- Floor between gears and electronics in a waterproof servo; it locates the shafts. 5,000 a year.
- Datum: x from the output axis toward the motor, z from the servo's base; mm.
- Case below: seam z 23, outline 40.4 × 20.2 about x 10.1; oval recess, radius 8.53, 9.06 at the mouth for a 0.8 cord, end centres 20.2 apart.
- Cover above: seam z 27.5; oval skirt 1.6 deep, outer radius 9.27, inner 8.48 at its mouth, pressing a 0.8 cord.
- Output bearing 9 × 3: z 20.3 to 23.3. Potentiometer: face z 19.4, pilot 6.4, screws y ±6.6.
- Motor: x 19.2, face z 21.2, nose 6, screws y ±5.5; pinion 3.5 across, to z 24.9, meshing with a wheel round x 10.5, 15 across, z 23.6 to 24.6.
- Pin bushes: 7.5 × 1.5, x 10.5, top z 23.55; 3.2 × 1.7, x 19.2, top z 29.3, inside a hollow wheel of 7.8 bore, 14.4 across, from z 24.95 up.
- Case screws, 2 mm: x −7.85 and 28.05, y ±7.85.
- Stall: bearing 250 N, larger bush 240 N.

Seats at many heights on one floor, 5,000 times a year, call for a moulding. PA6-GF30 is stiff enough to hold the gear centres.

The floor is 2.1 mm thick. The bearing seat is 8.97 mm, for a 0.03 mm press, and steps down to the potentiometer's 6.42 mm pilot. One core pin forms both, so they share an axis.

The upper bush sits directly above the motor pinion. A 6 mm tower carries it and bridges a room that is open toward the first wheel and closed at z 25.3, 0.4 mm above the pinion. The tower stands 0.6 mm outward of the pin's axis, which thickens its back wall.

An oval pilot of 8.48 mm radius carries the lower cord and enters the case with 0.05 mm play. Above, a recess takes the cover's skirt, and a groove 0.58 mm deep at its foot squeezes the upper cord by about a quarter. Two posts rise to z 31 in the nooks between the wheels and guide the cover down.

The part in FreeCAD (millimetres):

```python
"""Gear deck."""

import math
import FreeCAD as App
import Part
from FreeCAD import Vector

CASE_L, CASE_W, CORNER_R = 40.4, 20.2, 1.8
X_NEAR = -CASE_W / 2  # cable end
X_FAR = X_NEAR + CASE_L  # motor end
X_MID = X_NEAR + CASE_L / 2
OVAL_SPAN = CASE_L - CASE_W  # between the centres of the oval rooms and seals
Z_DECK = 23.0
Z_COVER = 27.5
DRAFT = 0.6
INNER_R = 0.5  # inside corners of the mouldings
SEAM_BREAK, DECK_BREAK = 0.15, 0.1
SEAM_R = 8.77
SEAM_GAP = 0.58
SEAM_ROOM = 1.04
PILOT_R, PILOT_PLAY = SEAM_R - SEAM_GAP / 2, 0.05  # the deck's pilot in the case below; its ring seals on the case's bore
GROOVE_IN, GROOVE_OUT = SEAM_R - SEAM_ROOM / 2, SEAM_R + SEAM_ROOM / 2  # in the deck; the top cover's skirt shuts it, and stands on the ring
SKIRT_H = 1.6
Z_SKIRT = Z_COVER - SKIRT_H
SCREW_HOLE = 2.2
SCREW_INSET = 2.25
CORNER_SCREWS = [(x, s * (CASE_W / 2 - SCREW_INSET)) for x in (X_NEAR + SCREW_INSET, X_FAR - SCREW_INSET) for s in (-1, 1)]
SMALL_SCREW_HOLE = 1.8
SMALL_FORMING_HOLE = 1.3
MESH_1 = (9, 49, 0.3, 0.45, 0.04)  # each mesh: pinion teeth, wheel teeth, module, profile shift, backlash
MESH_3 = (12, 46, 0.3, 0.4, 0.03)
MESH_4 = (10, 32, 0.5, 0.4, 0.025)


def centres(mesh):
    return mesh[2] * (mesh[0] + mesh[1]) / 2


X_CENTRE = centres(MESH_4)  # first and third gear
X_IDLER = X_CENTRE + centres(MESH_3)  # second gear
X_MOTOR = X_CENTRE + centres(MESH_1)
FIRST_FACE = 1.0
SECOND_FACE = 1.2
OUTPUT_FACE = 4.2
END_PLAY = 0.05
FACE_GAP = 0.35  # between gears that overlap; their end floats close it by 0.25 at most
Z_FIRST = 23.6  # undersides
Z_SECOND = Z_FIRST + FIRST_FACE + FACE_GAP
Z_THIRD = Z_SECOND + SECOND_FACE + FACE_GAP
Z_OUTPUT = Z_THIRD + END_PLAY
Z_HAT_TOP = Z_OUTPUT + OUTPUT_FACE
HAT_ROOF = 1.4
Z_HAT = Z_HAT_TOP - HAT_ROOF
EDGE, LEAD_IN, WIDE_LEAD_IN = 0.1, 0.2, 0.3  # broken edges; chamfers where walls are thin, and where they are not
BUSH_PROUD = 0.1
PIN_BUSH = (3.2, 1.7)
DECK_BUSH = (7.5, 1.5)
Z_CENTRE_BUSH = Z_FIRST - END_PLAY - DECK_BUSH[1]
Z_IDLER_BUSH = Z_HAT - END_PLAY - PIN_BUSH[1]
LOWER_BEARING = (5, 9, 3)
Z_LOWER_BEARING = 20.3
BEARING_PRESS = 0.03
Z_MOTOR, Z_FLOOR, TRAY_R = 21.2, 23.3, 7.7
TOWER_X, TOWER_D, PINION_ROOM_W, Z_PINION_ROOM = X_IDLER + 0.6, 6.0, 4.1, 25.3  # bridges the motor pinion
GUIDE_X, GUIDE_L, Z_GUIDE = (X_CENTRE + X_IDLER) / 2, 3.0, 31.0  # two posts, which enter the cover's skirt before the gear pins reach their bushes in the cover
Z_POT, POT_SEAT_D, POT_BOSS_D, Z_POT_BOSS, POT_PLAY = 19.4, 11.2, 3.4, 24.9, 0.02
POT_SCREW = 5
NOSE_D = 6.0
NOSE_H = 0.8
MOTOR_SCREW_Y = 5.5
POT_FLANGE = 1.0
POT_EAR_Y = 6.6
POT_PILOT_D = 6.4

Z_AXIS = Vector(0, 0, 1)


def drafted(height):
    """How far a drafted wall leans over its height."""
    return height * math.tan(math.radians(DRAFT))


def edges_at(shape, z):
    return [e for e in shape.Edges if abs(e.CenterOfMass.z - z) < 1e-4]


def case_outline(z, inset=0):
    r = CORNER_R - inset
    x, y = CASE_L / 2 - CORNER_R, CASE_W / 2 - CORNER_R
    arcs = []
    for cx, cy, start in ((x, y, 0), (-x, y, 90), (-x, -y, 180), (x, -y, 270)):
        angles = [math.radians(start + a) for a in (0, 45, 90)]
        arcs.append(Part.Arc(*[Vector(X_MID + cx + r * math.cos(a), cy + r * math.sin(a), z) for a in angles]))
    edges = []
    for i, arc in enumerate(arcs):
        edges.append(arc.toShape())
        edges.append(Part.LineSegment(arc.EndPoint, arcs[(i + 1) % 4].StartPoint).toShape())
    return Part.Wire(edges)


def slot(z, x1, x2, radius):
    """Outline of a slot along x, from the centres of its ends."""
    return Part.Wire([
        Part.Arc(Vector(x1, radius, z), Vector(x1 - radius, 0, z), Vector(x1, -radius, z)).toShape(),
        Part.LineSegment(Vector(x1, -radius, z), Vector(x2, -radius, z)).toShape(),
        Part.Arc(Vector(x2, -radius, z), Vector(x2 + radius, 0, z), Vector(x2, radius, z)).toShape(),
        Part.LineSegment(Vector(x2, radius, z), Vector(x1, radius, z)).toShape(),
    ])


def oval(z, radius):
    """The oval that rooms, pilots and seam rings follow."""
    return slot(z, X_MID - OVAL_SPAN / 2, X_MID + OVAL_SPAN / 2, radius)


def prism(outline, height):
    return Part.Face(outline).extrude(Vector(0, 0, height))


def oval_room(z_floor, z_mouth, radius):
    """A moulded room: drafted toward its mouth, and rounded at its floor."""
    room = Part.makeLoft([oval(z_floor, radius), oval(z_mouth, radius + drafted(z_mouth - z_floor))], True, True)
    return room.makeFillet(INNER_R, edges_at(room, z_floor))


def discs(z, diameter, height, places):
    return Part.makeCompound([Part.makeCylinder(diameter / 2, height, Vector(x, y, z)) for x, y in places])


def drafted_disc(x, y, z, diameter, height):
    return Part.makeCone(diameter / 2, diameter / 2 - drafted(height), height, Vector(x, y, z))


def seat(x, z, diameter, depth, lead=LEAD_IN):
    """The room of a round seat with its lead-in; it runs from its mouth at z, upward if depth is positive."""
    r, way = diameter / 2, math.copysign(1, depth)
    mouth = Part.makeCone(r + lead, r, lead, Vector(x, 0, z), Z_AXIS * way)
    bore = Part.makeCylinder(r, abs(depth) - lead, Vector(x, 0, z + way * lead), Z_AXIS * way)
    return mouth.fuse(bore)


def pinion_room():
    """Open toward the first wheel, whose rim runs in it, and closed above by the tower."""
    height = Z_PINION_ROOM - Z_MOTOR
    opening = drafted_disc(X_CENTRE, 0, Z_MOTOR, 2 * (TRAY_R + EDGE), height).common(
        drafted_disc(TOWER_X, 0, Z_MOTOR, TOWER_D + 2 * WIDE_LEAD_IN, height))
    r = PINION_ROOM_W / 2
    room = Part.makeLoft([
        slot(Z_MOTOR, X_MOTOR - 1, X_MOTOR, r),
        slot(Z_PINION_ROOM, X_MOTOR - 1, X_MOTOR, r - drafted(height)),
    ], True, True)
    return room.fuse(opening)


def guide_outline(z, inset=0):
    x, y = GUIDE_L / 2 - inset, GROOVE_IN - PILOT_PLAY - inset
    corners = [(-x, -y), (x, -y), (x, y), (-x, y), (-x, -y)]
    return Part.makePolygon([Vector(GUIDE_X + cx, cy, z) for cx, cy in corners])


pot_screws = [(0, -POT_EAR_Y), (0, POT_EAR_Y)]
z_pad, z_tower = Z_FIRST - END_PLAY - BUSH_PROUD, Z_HAT - END_PLAY - BUSH_PROUD

deck = Part.makeLoft([case_outline(Z_DECK), case_outline(Z_COVER, drafted(Z_COVER - Z_DECK))], True, True)
deck = deck.makeChamfer(DECK_BREAK, edges_at(deck, Z_COVER))
pilot = prism(oval(Z_MOTOR, PILOT_R), Z_DECK - Z_MOTOR)
pilot = pilot.makeChamfer(WIDE_LEAD_IN, edges_at(pilot, Z_MOTOR))
deck = deck.fuse(pilot)
deck = deck.cut(oval_room(Z_FLOOR, Z_COVER, TRAY_R))

# Recess for the cover's skirt; the ring's groove lies at its foot, below the output wheel
deck = deck.cut(prism(oval(Z_SKIRT, GROOVE_OUT), SKIRT_H))
deck = deck.cut(Part.makeLoft([oval(Z_COVER - SEAM_BREAK, GROOVE_OUT), oval(Z_COVER, GROOVE_OUT + SEAM_BREAK)], True, True))
groove = prism(oval(Z_SKIRT, GROOVE_OUT), -SEAM_GAP).cut(prism(oval(Z_SKIRT, GROOVE_IN), -SEAM_GAP))
deck = deck.cut(groove)

# Guide posts in the nooks between the first and the second wheel
guide_h = Z_GUIDE - Z_FLOOR
posts = Part.makeLoft([guide_outline(Z_FLOOR), guide_outline(Z_GUIDE, drafted(guide_h))], True, True)
posts = posts.makeChamfer(WIDE_LEAD_IN, [e for e in edges_at(posts, Z_GUIDE) if e.BoundBox.YLength < 0.01])
for x in (X_CENTRE, X_IDLER):
    posts = posts.cut(Part.makeCone(TRAY_R, TRAY_R + drafted(guide_h), guide_h, Vector(x, 0, Z_FLOOR)))
deck = deck.fuse(posts)

# Output axis: bearing seat above, potentiometer pilot below, both formed by one core pin
pot_seat = Part.makeCylinder(POT_SEAT_D / 2, Z_MOTOR - Z_POT, Vector(0, 0, Z_POT))
ears = prism(slot(Z_POT, -POT_EAR_Y, POT_EAR_Y, (POT_BOSS_D - 0.3) / 2), Z_MOTOR - Z_POT)
ears.rotate(Vector(0, 0, 0), Z_AXIS, 90)
deck = deck.fuse(pot_seat.fuse(ears))
for x, y in pot_screws:
    boss = drafted_disc(x, y, Z_FLOOR, POT_BOSS_D, Z_POT_BOSS - Z_FLOOR)
    boss.rotate(Vector(x, y, 0), Z_AXIS, math.copysign(90, y))  # its seam lies in the wall
    deck = deck.fuse(boss)
deck = deck.cut(seat(0, Z_FLOOR, LOWER_BEARING[1] - BEARING_PRESS, Z_LOWER_BEARING - Z_FLOOR, WIDE_LEAD_IN))
deck = deck.cut(seat(0, Z_POT, POT_PILOT_D + POT_PLAY, Z_LOWER_BEARING - Z_POT))
deck = deck.cut(discs(Z_POT, SMALL_FORMING_HOLE, POT_SCREW - POT_FLANGE + 0.6, pot_screws))

# Centre pin
deck = deck.fuse(Part.makeCylinder(DECK_BUSH[0] / 2 + 1, z_pad - Z_FLOOR, Vector(X_CENTRE, 0, Z_FLOOR)))
deck = deck.cut(seat(X_CENTRE, z_pad, DECK_BUSH[0], Z_CENTRE_BUSH - z_pad))

# Tower for the second gear's pin, over the motor pinion
deck = deck.fuse(drafted_disc(TOWER_X, 0, Z_FLOOR, TOWER_D, z_tower - Z_FLOOR))
deck = deck.cut(seat(X_IDLER, z_tower, PIN_BUSH[0], Z_IDLER_BUSH - z_tower))
deck = deck.cut(pinion_room())

# Motor pilot and screws
deck = deck.cut(seat(X_MOTOR, Z_MOTOR, NOSE_D + PILOT_PLAY, NOSE_H + 0.1))
deck = deck.cut(discs(Z_MOTOR, SMALL_SCREW_HOLE, Z_FLOOR - Z_MOTOR, [(X_MOTOR, s * MOTOR_SCREW_Y) for s in (-1, 1)]))

# The way of the long screws
deck = deck.cut(discs(Z_DECK, SCREW_HOLE, Z_COVER - Z_DECK, CORNER_SCREWS))

result = deck.removeSplitter()
Part.show(result)
```
